This is one upright of the moving stage in a two-stage forklift mast. The fork carriage rolls inside it, while its own rollers run in the fixed mast outside. Datum: x from the mast's centre, z from the rail's lower end.

- Carriage rollers, 103 mm diameter and 38 wide, run inside it with 1 mm of play, centred at x 246.5. The worst one presses with 24 kN.
- Its own two rollers sit on stubs with 40 mm spigots, at z 45 and 370, on its outer face at x 285. They are welded from both sides.
- The carriage's side reaches x 220; the fixed rail's flanges begin at x 290.
- A head plate joins the pair at the top, z 1,910.
- Bending moment, worst rail: 10 kN m fore and aft.
- 400 a year; left and right should be one piece.

The rollers want a channel with 104 mm between its flanges. Mast channel of 140 × 60 × 18 mm gives exactly that, and its 60 mm flanges end 5 mm short of the carriage.

Overall bending is mild: 10 kN m on 139,800 mm³ is 72 MPa. The flange under a roller decides the wall. 24 kN acts 20.5 mm from the web; spread at 45° over 41 mm of an 18 mm flange, that is about 220 MPa. S355 carries it, while S235 would be almost at yield.

The section is rolled, so the shop only saws it to 1,910 mm and drills two 40 mm holes for the stubs. They lie on the web's centreline, where bending stress is lowest. That also keeps the rail symmetrical front to back, so turning it round makes the other side.

The part in CadQuery (millimetres):

```python
"""Inner rail, the right one. Here x = 0 is its outer face, 285 from the mast's centre, and its flanges point toward -x."""

import cadquery as cq


LIFTED = 90
CHANNEL = (140, 60, 18)  # depth, flange, wall; the rolled section has rounded corners
INNER_Z = (65 + LIFTED, 1975 + LIFTED)
ROLLER_SPACING, STUB_SPIGOT = 325, 40
INNER_ROLLERS = (INNER_Z[0] + 45, INNER_Z[0] + 45 + ROLLER_SPACING)
length = INNER_Z[1] - INNER_Z[0]
stubs = [z - INNER_Z[0] for z in INNER_ROLLERS]

depth, flange, wall = CHANNEL
part = (
    cq.Workplane("XY")
    .polyline([
        (0, -depth / 2),
        (0, depth / 2),
        (-flange, depth / 2),
        (-flange, depth / 2 - wall),
        (-wall, depth / 2 - wall),
        (-wall, -depth / 2 + wall),
        (-flange, -depth / 2 + wall),
        (-flange, -depth / 2),
    ])
    .close()
    .extrude(length)
)
spigots = (
    cq.Workplane("YZ")
    .pushPoints([(0, z) for z in stubs])
    .circle(STUB_SPIGOT / 2)
    .extrude(-wall)
)

result = part.cut(spigots)
```
